A spray boom's hinge fitting needs a mount between two landing legs of a drone, and this part bridges them. From its centre, the fitting's 50 x 26 mm foot bears on the outer face with M4 screws at (±18, 0), and four leg clips with feet 12 mm wide and 14 mm high bear on the inner face with M5 bolts at (±70, ±18). Someone may press on the boom with 50 N at 443 mm out from the part, which twists it about its long axis; it is wetted with pesticide, and the yearly number is 600.

Twist sets the thickness. The hand load makes 50 x 0.443 = 22 N m, and half of it, 11 N m, runs to each leg through the bare strip beside the fitting. In a strip 56 mm high and 3 mm thick the shear stress is 11,100 / (56 x 3² / 3) = 66 MPa. At 2 mm it would be 149 MPa, over the shear yield of 6061-T6 at about 140 MPa. So it is 3 mm.

All faces and holes lie in one plane, so the plate is laser cut, with no bends and no second operation.

The size is 180 x 56 mm. That leaves 20 mm beyond the clip bolts at the ends and 10 mm above and below them, so each clip's foot bears fully. The holes are 5.5 and 4.5 mm, with clearance for two legs that are never exactly parallel. The corners have a 2 mm radius.

The part in build123d (millimetres):

```python
"""Boom plate."""

from build123d import *

CLEAR = {3: 3.4, 4: 4.5, 5: 5.5}
LEG_Y = 70
CLIP_PITCH = 36
BOOM_PLATE_W = 180
BOOM_PLATE_H = 56
BOOM_PLATE_T = 3
FORK_SCREW = 18
BOOM_PLATE_DRILLING = [([(y, z) for y in (-LEG_Y, LEG_Y) for z in (-CLIP_PITCH / 2, CLIP_PITCH / 2)], CLEAR[5]), ([(-FORK_SCREW, 0), (FORK_SCREW, 0)], CLEAR[4])]

with BuildPart() as plate:
    with BuildSketch():
        RectangleRounded(BOOM_PLATE_W, BOOM_PLATE_H, 2)
        for places, d in BOOM_PLATE_DRILLING:
            with Locations(*places):
                Circle(d / 2, mode=Mode.SUBTRACT)
    extrude(amount=BOOM_PLATE_T)

result = plate.part
```
